This upright wall supports a beam that carries a doner stack, and holds the front end of a heater's slide. Measure x from the middle and z from the deck it stands on.
The beam's underside is at z 134.5, with M5 screws from above at x -100, 0 and 100. Its legs leave 141 mm each side of the middle at the top and 160 mm 70 lower. M6 bolts come up through the deck at x ±130.
Behind the wall, two 20 mm shafts end at x ±122, z 81.5, each held by an M8 screw. A ball screw runs at x 70, z 94.5; its 28 mm bearing and a motor on a 47.14 mm square of M5 screws sit in front. A buffer (M5; 0, 57.5) and a switch (M3; -39 and -28, 72.5) face rearward. Motor cables must pass through low down. The beam presses with 1.44 kN, and the screw pushes with 147 N. 200 a year.

Screws enter this wall from above and below, so its thickness has to hold threads in its edges. In 12 mm aluminium an M6 leaves 3 mm of metal on each side. The outline is laser-cut, and the edge holes are tapped in a jig.

What locates the slide is bored on the mill: two 20 mm seats, 4 mm deep, for the shafts, and a 28 mm recess, 3 mm deep, for the bearing's outer ring. The rest of the bearing stands out in front, for the motor's mount to clamp.

A window of 210 x 32 mm lets the cables through. It leaves a 50 mm post on each side, with a bolt hole of 28 mm² in its foot, so the beam's load gives 1,440 / (2 x (50 x 12 - 28)) = 1.3 MPa. The sides taper toward the top to stay clear of the beam's sloping legs.

CAD program (build123d, mm):

```python
"""Front bulkhead. z counts from the floor, 55.5 below the deck's top that it stands on; y = 0 is its front face."""

import math
from build123d import *

SKIN = 1.5  # the deck's sheet, stainless 304
CLEAR = {3: 3.4, 4: 4.5, 5: 5.5, 6: 6.6, 8: 9}  # clearance holes, ISO 273 medium
LEAD_IN = 0.5
PLATE = 12  # aluminium tooling plate
NEMA23_PITCH = 47.14
SWITCH_HOLES = (-12, -1)
DECK_Z = 54
TRESTLE_Y = 171
TRESTLE_BOLTS = [(x, TRESTLE_Y) for x in (-130, 130)]
BEAM_T = 4
BEAM_Z = (120, 194)
BEAM_SCREWS_X = (-100, 0, 100)
BULKHEAD_HALF, BULKHEAD_TOP = (155, 137), BEAM_Z[1] - BEAM_T
GUIDE_D, GUIDE_X, GUIDE_Z, GUIDE_SEAT = 20, 122, 137, 4
GUIDES = [(x, GUIDE_Z) for x in (-GUIDE_X, GUIDE_X)]
HEATER_SCREW = (70, 150)
FIXED_BEARING = (12, 28, 16)
FIXED_RECESS = 3
HEATER_STOP, HEATER_LIMIT = (0, 113), (-40, 128)  # the buffer, and the switch's middle
WAYS = {"+X": (1, 0, 0), "-X": (-1, 0, 0), "+Y": (0, 1, 0), "-Y": (0, -1, 0), "+Z": (0, 0, 1), "-Z": (0, 0, -1)}
CUT = Mode.SUBTRACT


def grid(across, along, middle=(0, 0)):
    """The four corners of a rectangular hole pattern."""
    return [(middle[0] + i * across / 2, middle[1] + j * along / 2) for i in (-1, 1) for j in (-1, 1)]


def both_sides(half):
    """A symmetric line, left to right, from its right half."""
    return [(-p[0], *p[1:]) for p in half[::-1]] + list(half)


def outline(points):
    """A closed outline through (u, v) or (u, v, corner radius)."""
    corners = []
    for before, here, after in zip(points[-1:] + points[:-1], points, points[1:] + points[:1]):
        p, r = Vector(*here[:2]), here[2] if len(here) > 2 else 0
        back, on = (Vector(*before[:2]) - p).normalized(), (Vector(*after[:2]) - p).normalized()
        half = math.radians(back.get_angle(on)) / 2
        reach = r / math.tan(half)
        corners.append((p + back * reach, p + (back + on).normalized() * (r / math.sin(half) - r), p + on * reach) if r else (p,))
    with BuildSketch() as sketch:
        with BuildLine():
            for corner, following in zip(corners, corners[1:] + corners[:1]):
                if len(corner) > 1:
                    ThreePointArc(*corner)
                if (following[0] - corner[-1]).length > 1e-6:
                    Line(corner[-1], following[0])
        make_face()
    return sketch.sketch


def rect(u0, u1, v0, v1, r=0):
    return outline([(u0, v0, r), (u1, v0, r), (u1, v1, r), (u0, v1, r)])


def discs(points, d):
    with BuildSketch() as sketch:
        with Locations(*points):
            Circle(d / 2)
    return sketch.sketch


def pull(axis, sketch, start, end, mode=Mode.ADD, at=Location()):
    """Extrudes a sketch along an axis. Its (u, v) are (y, z) for X, (x, z) for Y and (x, y) for Z."""
    plane, sign = {"X": (Plane.YZ, 1), "Y": (Plane.XZ, -1), "Z": (Plane.XY, 1)}[axis]
    plane = Plane(at * plane.offset(sign * start).location)
    extrude(plane * sketch, amount=abs(end - start), dir=plane.z_dir * math.copysign(1, sign * (end - start)), mode=mode)


def holes(axis, points, d, start, end):
    pull(axis, discs(points, d), start, end, CUT)


def turned(profile, mode=Mode.ADD, at=Location()):
    """Revolves an outline of (radius, z) about z."""
    revolve(at * (Plane.XZ * outline(list(profile))), Axis.Z.located(at), mode=mode)


def mouths(axis, points, d, at, into, size=LEAD_IN):
    """Lead-in chamfers on holes that start at a face and run into it (+1 or -1 along the axis)."""
    for seat in seats(("-" if into > 0 else "+") + axis, points, at):
        turned([(0, 0), (d / 2 + size, 0), (d / 2, -size), (0, -size)], CUT, seat)


def seats(way, points, at, frame=Location()):
    """Places on a face at that coordinate, with z pointing out of it. The points are (u, v) as for pull()."""
    spot = {"X": lambda u, v: (at, u, v), "Y": lambda u, v: (u, at, v), "Z": lambda u, v: (u, v, at)}[way[1]]
    x_dir = {"+X": (0, 1, 0), "-X": (0, -1, 0), "+Y": (-1, 0, 0)}.get(way, (1, 0, 0))
    return [frame * Plane(spot(*p), x_dir, WAYS[way]).location for p in points]


def bulkhead(foot):
    """The plain plate with the holes for the shafts' screws, y from 0 to its thickness."""
    low, top = BULKHEAD_HALF
    pull("Y", outline(both_sides([(top, BULKHEAD_TOP, 3), (low, BEAM_Z[0], 20), (low, foot, 2)])), 0, PLATE)
    holes("Y", GUIDES, CLEAR[8], 0, PLATE)


def switch_holes(middle, s):
    """The screws of an inductive switch whose sensing end points to +x (s = 1) or -x (s = -1)."""
    return [(middle[0] + s * u, middle[1]) for u in SWITCH_HOLES]


def fixed_seat(axis_at, face, into, thick):
    """Recess for the fixed bearing, way for the screw and threads for the motor, in a plate across y."""
    holes("Y", [axis_at], FIXED_BEARING[1], face, face + into * FIXED_RECESS)
    mouths("Y", [axis_at], FIXED_BEARING[1], face, into)
    holes("Y", [axis_at], 22, face, face + into * thick)
    holes("Y", grid(NEMA23_PITCH, NEMA23_PITCH, axis_at), 5, face, face + into * thick)


foot = DECK_Z + SKIN
with BuildPart() as part:
    bulkhead(foot)
    holes("Y", GUIDES, GUIDE_D, PLATE - GUIDE_SEAT, PLATE)
    mouths("Y", GUIDES, GUIDE_D, PLATE, -1)
    fixed_seat(HEATER_SCREW, 0, 1, PLATE)
    pull("Y", rect(-105, 105, 68, 100, 12), 0, PLATE, CUT)  # for the motors' cables
    holes("Y", [HEATER_STOP], 5, 0, PLATE)
    holes("Y", switch_holes(HEATER_LIMIT, -1), 3, 0, PLATE)
    holes("Z", [(x, PLATE / 2) for x, _ in TRESTLE_BOLTS], 6, foot, foot + 19)
    holes("Z", [(x, PLATE / 2) for x in BEAM_SCREWS_X], 5, BULKHEAD_TOP - 13, BULKHEAD_TOP)

result = part.part
```
